- Closes the open end of a small motor's cup on a spinning table's axis. Origin on the axis at the cup's end face, z outward.
- Cup: 46 mm outside, 40.05 bore.
- Windings inside lie between 28 and 37 mm across and end at z = -1.8. They need 1 mm of air.
- A 10 mm shaft passes through at up to 300 rpm.
- Three thin motor leads and a sleeved pair come out through a silicone bush, 6 mm outside.
- The table turns 21 mm beyond the cup; the leads have to cross in that space.
- No load but a tug on the leads. It must come off for service.
- Ten a year, dry indoor air.

With no load to carry, the lid can be very thin, which leaves the leads their space. It is turned from 6061 with a 1.5 mm flange matching the cup's 46 mm.

A 1 mm spigot, 40 mm across, centres it in the bore. The 0.05 mm play is a glue line: a low-strength retaining compound holds the lid and still lets go for service, and screws would not fit in a 3 mm cup wall.

The spigot's face would come within 0.8 mm of the windings. A recess 38.5 mm across and 0.3 deep brings the air to 1.1 mm and leaves a narrow rim to locate by.

The 11 mm bore clears the shaft by half a millimetre. The lead hole is 5.5 mm, 16 mm off the axis, and grips the 6 mm bush.

CAD program (FreeCAD, mm):

```python
"""Roll lid."""

import FreeCAD as App
import Part
from FreeCAD import Vector

EDGE = 0.3
MOTOR_40 = dict(od=40, stack=8, ends=3.6, gap_d=25.5, gap=0.4, bore=17, rim=1.5, slots=12, poles=14)
CUP_D = 46
CUP_LID_T, CUP_LID_SPIGOT, CUP_LID_BORE, CUP_LEAD_HOLE, CUP_LEAD_AT = 1.5, 1, 11, 5.5, (0, 16)
CUP_RECESS_D, CUP_RECESS = 38.5, 0.3  # in the lid, over the end windings


def half_section(*corners):
    """The half section of a turned piece. A corner is (diameter, z), or (diameter, z, chamfer)."""
    plain, points = [Vector(c[0] / 2, 0, c[1]) for c in corners], []
    for k, (corner, here) in enumerate(zip(corners, plain)):
        beside = (plain[k - 1], plain[(k + 1) % len(plain)])
        points += [here + (p - here).normalize() * corner[2] for p in beside] if len(corner) > 2 else [here]
    return Part.Face(Part.makePolygon(points + [points[0]]))


pilot, floor = MOTOR_40["od"], CUP_RECESS - CUP_LID_SPIGOT
section = half_section((CUP_LID_BORE, floor), (CUP_RECESS_D, floor), (CUP_RECESS_D, -CUP_LID_SPIGOT), (pilot, -CUP_LID_SPIGOT, EDGE),
                       (pilot, 0), (CUP_D, 0), (CUP_D, CUP_LID_T, EDGE), (CUP_LID_BORE, CUP_LID_T))
lid = section.revolve(Vector(0, 0, 0), Vector(0, 0, 1), 360)
lid = lid.cut(Part.makeCylinder(CUP_LEAD_HOLE / 2, CUP_LID_SPIGOT + CUP_LID_T + 2, Vector(*CUP_LEAD_AT, -CUP_LID_SPIGOT - 1)))

result = lid
Part.show(result)
```
